- The frame of a 2,286 mm high switchboard section needs an upright between the corners on each side. It joins base, top and cross channels, and closes the gap between two side covers.
- Datum: the post's centreline, the side's outer plane and the floor.
- Covers: flush, 20.5 mm deep, edges at ±98 mm; M6 screws at ±108, heights 129, 987, 1,299 and 2,157.
- Channels: faces 23.5 mm behind the plane, M6 threads at ±108. Base and top: heights 28.5 and 2,257.5. Cross channels: 20 mm above and below 301.6, 904.9 and 1,984.4 on the front edge, 904.9 and 1,603.4 on the rear edge.
- Next frame: 5/16 in bolts at ±76.2, heights 152.4, 1,143 and 2,133.6; unused openings take 10 x 24 mm plugs.
- Earth: the covers are earthed through their screws, the post and the channels' screws.
- Lifted from the top, two posts may carry all 227 kg.
- Dry indoor room; 2,000 a year.

The post has to be flush with the skin where the next frame is bolted on, and set back where covers and channels meet it. A hat section does both with four bends: a 192 mm face and two flanges 21 mm behind it. The covers' flanges clear these by 0.5 mm, and a 2 mm seam shows on each side.

Left and right posts need their cross-channel holes on opposite flanges. I pierce every height in both flanges, so one part serves both sides. At 2,000 a year it is laser-cut from 2.5 mm DC01, bent and powder-coated. Round each flange hole the powder is masked, 15 mm across on both faces, because the covers' earth passes through these screws and standoffs.

Cover screws go into standoffs clinched in 8.7 mm holes. Channel screws pass through 7 mm holes into threads in the channels. The six joining slots are 24 mm high, which gives a 7.9 mm bolt 8 mm of play up and down.

In lifting, each post takes 227 x 9.81 / 2 = 1,113 N. At the slots about 650 mm² remains, so the tension is 1.7 MPa. The channels pull at the flanges' backs, 16.4 mm from the section's centroid. With a second moment of about 50,000 mm⁴ this adds 1,113 x 16.4² / 50,000 = 6 MPa of bending there. Together that is about 8 MPa, and DC01 yields at 140 or more.

The model, in FreeCAD:

```python
"""Side post. A hat section with its face on z = 0 and its length along y. y = 0 is at half height, 1,143 mm above the floor."""

import FreeCAD as App
import Part
from FreeCAD import Vector

HEIGHT = 2286
MID = HEIGHT / 2
STEP = 31.75  # the switchboard's 1.25 in grid
FRAME_T = 2.5
POST_R = 2.4
CLEAR = 7
RECESS = 21  # from the skin to the post's flanges
CLINCH_6 = 8.7
SEAM = 2  # between a cover and a post
SCREW_EDGE = 10  # from a cover's edge to its screws
SIDE_POST_W = 192
SIDE_POST_SEAT = 26
JOIN_SLOT = (10, 24)
JOIN_SLOT_R = 2
JOIN_SLOT_PITCH = 152.4
JOIN_SLOT_Z = (JOIN_SLOT_PITCH, MID, HEIGHT - JOIN_SLOT_PITCH)
RING_H = 57
CROSS_SCREW = 20
CROSS_FRONT_Z, CROSS_REAR_Z = (9.5 * STEP, 28.5 * STEP, 62.5 * STEP), (28.5 * STEP, 50.5 * STEP)
SIDE_SCREW_Z = (129, 987, HEIGHT - 987, HEIGHT - 129)
SIDE_POST_HOLE = SIDE_POST_W / 2 + SEAM + SCREW_EDGE

SIDES = (-1, 1)


def outline(corners):
    """A face with square corners, each given as its point and its radius."""
    edges = []
    for i, (p, r) in enumerate(corners):
        last = corners[i - 1][0]
        following, following_r = corners[(i + 1) % len(corners)]
        back = (last - p).normalize()
        ahead = (following - p).normalize()
        start, end = p + back * r, p + ahead * r
        if r:
            centre = p + (back + ahead) * r
            middle = centre + (p - centre).normalize() * r
            edges.append(Part.Arc(start, middle, end).toShape())
        edges.append(Part.LineSegment(end, following - ahead * following_r).toShape())
    return Part.Face(Part.Wire(edges))


def pierce(z, spots, d, reach=8):
    """Round holes, to this reach on both sides of the height z."""
    return [Part.makeCylinder(d / 2, 2 * reach, Vector(x, y, z - reach)) for x, y in spots]


def window(spots, size, r, reach=8):
    """Rectangular openings with corners of radius r, to this reach on both sides of z = 0."""
    w, l = size[0] / 2, size[1] / 2
    corners = [(Vector(x, y, -reach), r) for x, y in ((-w, -l), (w, -l), (w, l), (-w, l))]
    opening = outline(corners).extrude(Vector(0, 0, 2 * reach))
    return [opening.translated(Vector(x, y, 0)) for x, y in spots]


def mirrored(xs, ys):
    return [(s * x, y) for s in SIDES for x in xs for y in ys]


# x, z and radius of each corner, along the outer face and back along the inner one
side = SIDE_POST_W / 2
half = [
    (side, 0, POST_R + FRAME_T),
    (side, -RECESS, POST_R),
    (side + SIDE_POST_SEAT, -RECESS, 0),
    (side + SIDE_POST_SEAT, -RECESS - FRAME_T, 0),
    (side - FRAME_T, -RECESS - FRAME_T, POST_R + FRAME_T),
    (side - FRAME_T, -FRAME_T, POST_R),
]
section = half + [(-x, z, r) for x, z, r in half[::-1]]
post = outline([(Vector(x, -MID, z), r) for x, z, r in section]).extrude(Vector(0, HEIGHT, 0))

members = sorted({z + s * CROSS_SCREW for z in CROSS_FRONT_Z + CROSS_REAR_Z for s in SIDES}) + [RING_H / 2, HEIGHT - RING_H / 2]
holes = pierce(-RECESS, mirrored([SIDE_POST_HOLE], [z - MID for z in SIDE_SCREW_Z]), CLINCH_6)
holes += pierce(-RECESS, mirrored([SIDE_POST_HOLE], [z - MID for z in members]), CLEAR)
holes += window(mirrored([JOIN_SLOT_PITCH / 2], [z - MID for z in JOIN_SLOT_Z]), JOIN_SLOT, JOIN_SLOT_R)

result = post.cut(holes)
Part.show(result)
```
